- Guides the rear end of a heavy spring pack as it is slid blind into a track frame from the front. One stands at each side.
- Datum: the pack's axis, at the front face of the plate that stops it.
- The pack ends in a disc of 159 mm. Behind it a 60 mm spigot with a 4 mm lead chamfer must enter a 61 mm hole on the axis.
- Frame floor: 84.8 mm below the axis. A track roller rises through it up to 60 mm either side of the centre; the floor's edge there is at 65 mm.
- Along this line the floor has a mud opening from about 84 to 186 mm ahead of the datum.
- 800 a year, in mud.

A disc lying on the floor would sit at least 5 mm too low for its spigot to find the hole, and would drop further at the roller's opening. The skid is a ramp on edge: it rises at 10 degrees and ends in a 30 mm flat, 46.6 mm below the axis. There the disc rests about 0.9 mm low, which the spigot's chamfer takes up. The flat is not higher, so the skid does not hold the disc off its hole.

It stands with its inner face at 65 mm, on the floor's edge and clear of the roller. A length of 200 mm carries its nose past the mud opening, so it is held at both ends of that gap. The nose is 8 mm high.

It only carries the pack's weight during fitting, so 6 mm S355 will do, laser cut and welded to the floor.

The model, in build123d:

```python
"""Seat skid. Two of them cradle the disc at the end of the spring pack. X runs back to the plate that stops it, at X = 0; Y runs up from the pack's axis; Z = 0 is a face of the skid."""

import math
from build123d import *

PITCH = 117
LINK_SEAT, LINK_RAIL = 28, 36  # from the pin line to the shoe, and to the rail
SHOE_T = 6
GROUSER_H = 18
TEETH = 23
LINK_TURN = 720 / TEETH
PITCH_R = PITCH / 2 / math.sin(math.radians(LINK_TURN / 2))
PIN_Z = LINK_SEAT + SHOE_T + GROUSER_H
AXLE_Z = PIN_Z + PITCH_R
ROLLER_D = 100
FOOT_TOP = 34
ROLLER_Z = PIN_Z + LINK_RAIL + ROLLER_D / 2
SEAT_D = 159
FLOOR_Z = ROLLER_Z + FOOT_TOP
FLOOR_T = 12
FLOOR_WINDOW = (130, 120)
SKID_T, SKID_L, SKID_FLAT, SKID_NOSE = 6, 200, 30, 8
REACTION_PLAY = 1


def outline(corners, plane=Plane.XY):
    """A sketch from corners (x, y), or (x, y, radius)."""
    with BuildSketch(plane) as sketch:
        with BuildLine():
            Polyline(*[c[:2] for c in corners], close=True)
        make_face()
        for x, y, *radius in corners:
            if radius:
                fillet(sketch.vertices().sort_by_distance((x, y, 0))[0], radius[0])
    return sketch.sketch


ROOM_LOW = FLOOR_Z + FLOOR_T - AXLE_Z

top = -math.sqrt((SEAT_D + REACTION_PLAY) ** 2 - FLOOR_WINDOW[0] ** 2) / 2
with BuildPart() as skid:
    extrude(outline([(-SKID_L, ROOM_LOW), (0, ROOM_LOW), (0, top), (-SKID_FLAT, top), (-SKID_L, ROOM_LOW + SKID_NOSE)]), SKID_T, dir=(0, 0, 1))

result = skid.part
```
